- Closes the front step of an overload relay over four live screw terminals, yet lets a 6 mm screwdriver through. No finger may reach the screws.
- Datum (x, y, z in mm): mid-width, housing front face, top of the step.
- Screws: x −17, −4.7, 7.6, 17.5; y 9.3. Heads are 6.8 across with a rounded upper edge, tops at z −8.5 when tight. They must stop after rising 3.7, while two turns are still in the thread.
- The screws stand in cells 7.9 wide.
- Housing: 45 wide, its front band at y −1.2. Slots 2.1 wide at x −10.75 and 1.55 run back from y 0.2 to a ledge whose lower edge is at y 6.44, z −6.
- Room: the upper housing begins at y 13.5; wires enter it above z 5.3.
- Cabinet air −15 to +55 °C; 200,000 covers a year.

Besides covering the terminals, this piece has to guide the screwdriver and keep the screws from falling out. It is an injection moulding in PA6 V0.

Four funnels do both jobs. Each is 6.8 mm wide at the top and about 6.3 mm at its foot, 5 mm below the step. A 6 mm driver passes, but the 6.8 mm head catches by its rounded edge after 3.7 mm. Outside they measure 7.7 mm, to enter the 7.9 mm cells. A finger cannot follow through a 6.8 mm hole.

Two hooks between the terminals catch 0.56 mm under the housing's ledges. With 6 mm of free length and a 1.1 mm root, snapping in strains them 1.5 × 1.1 × 0.56/6² = 2.6%. Unfilled PA6 bears that, so no glass is added.

A tongue in front of each hook stands behind the housing's front wall. The cover therefore cannot creep forward and let the hooks off their ledges.

The model, in CadQuery:

```python
"""Terminal cover. Here z = 0 is the housing's underside, 41.5 below the top of the step; x and y are the brief's."""

import cadquery as cq

DRAFT = 0.55
WALL = 1.2
PLAY = 0.2
BARB = 0.6
WIDTH = 45
HALF = WIDTH / 2
STEP_Z = 41.5
SEAM_Z = 45
TOP_Z = 65
BAND_Y = -1.2
TIER_Y = 13.5
LID_HOOK_X, LID_HOOK_Y, LID_HOOK_Z, LID_SLOT_W = (-10.75, 1.55), 6.5, 35.5, 2.1
LOAD_PITCH = 12.3
LOAD_X = [-17 + k * LOAD_PITCH for k in range(3)] + [17.5]
LOAD_Y = 9.3
LOAD_Z = 28.5
CELL_W, FUNNEL_D, SEAT_H = 7.9, 6.8, 3
THROAT_D = 6.45  # 6.3 at its foot, for a PZ2 driver of 6 mm
TERMINAL_H = 8


def about(middle, size):
    return middle - size / 2, middle + size / 2


def facing(x, y, z):
    """A workplane at (x, y, z[0]) that looks towards z[1]."""
    return cq.Workplane(cq.Plane((x, y, z[0]), (1, 0, 0), (0, 0, 1 if z[1] > z[0] else -1)))


def pad(x, y, z, draft=DRAFT):
    """A block over the spans x, y and z, narrowing from z[0] to z[1] by the draft."""
    return (
        facing(sum(x) / 2, sum(y) / 2, z)
        .rect(abs(x[1] - x[0]), abs(y[1] - y[0]))
        .extrude(abs(z[1] - z[0]), taper=draft)
    )


def boss(x, y, d, z, draft=DRAFT):
    return facing(x, y, z).circle(d / 2).extrude(abs(z[1] - z[0]), taper=draft)


def prism(span, corners):
    """An outline in y and z, extruded over a span of x."""
    return (
        cq.Workplane("YZ", origin=(min(span), 0, 0))
        .polyline(corners)
        .close()
        .extrude(max(span) - min(span))
    )


def funnels(body, row, y, terminal, rim, top):
    """Screwdriver funnels, which reach into the cells and stop the screws before they leave their threads."""
    for x in row:
        body = (
            body.union(boss(x, y, CELL_W - PLAY, (rim, terminal + TERMINAL_H), 0.75))
            .cut(boss(x, y, FUNNEL_D, (top, rim), 4.5))
            .cut(boss(x, y, THROAT_D, (top, terminal + TERMINAL_H)))
        )
    return body


back = TIER_Y - 0.1
cover = (
    prism((-HALF, HALF), [(BAND_Y, STEP_Z), (back, STEP_Z), (back, SEAM_Z), (BAND_Y, SEAM_Z - 1)])
    .intersect(pad((-HALF, HALF), (BAND_Y, back), (STEP_Z, SEAM_Z + 1), 1))
    .edges(cq.selectors.BoxSelector((-HALF, BAND_Y, STEP_Z + 0.5), (HALF, back - 1, TOP_Z)))
    .fillet(0.6)
)

cavity = prism(
    about(0, WIDTH - 2 * WALL),
    [(0, STEP_Z), (back - WALL, STEP_Z), (back - WALL, SEAM_Z - WALL - 0.1), (0, SEAM_Z - WALL - 1)],
)
for x in LOAD_X:
    cavity = cavity.cut(boss(x, LOAD_Y, FUNNEL_D + 2, (STEP_Z, SEAM_Z), 0))
for x in LID_HOOK_X:
    cavity = cavity.cut(pad(about(x, LID_SLOT_W - 0.3), (0, back), (STEP_Z, SEAM_Z), 0))
cover = cover.cut(cavity)

cover = funnels(cover, LOAD_X, LOAD_Y, LOAD_Z, STEP_Z, SEAM_Z)
face = LID_HOOK_Y - 0.1
for x in LID_HOOK_X:  # a tongue behind the front wall keeps each hook under its ledge
    tongue = pad(about(x, LID_SLOT_W - 0.3), (0.3, 0.3 + WALL), (STEP_Z, STEP_Z - SEAT_H))
    hook = prism(
        about(x, LID_SLOT_W),
        [
            (face - 1.1, STEP_Z),
            (face, STEP_Z),
            (face, LID_HOOK_Z),
            (face + BARB, LID_HOOK_Z),
            (face + BARB, LID_HOOK_Z - 0.3),
            (face, LID_HOOK_Z - 1.5),
            (face - 0.9, LID_HOOK_Z - 1.5),
        ],
    ).intersect(pad(about(x, LID_SLOT_W - 0.3), (0, back), (STEP_Z, LOAD_Z)))
    cover = cover.union(tongue).union(hook)

result = cover
```
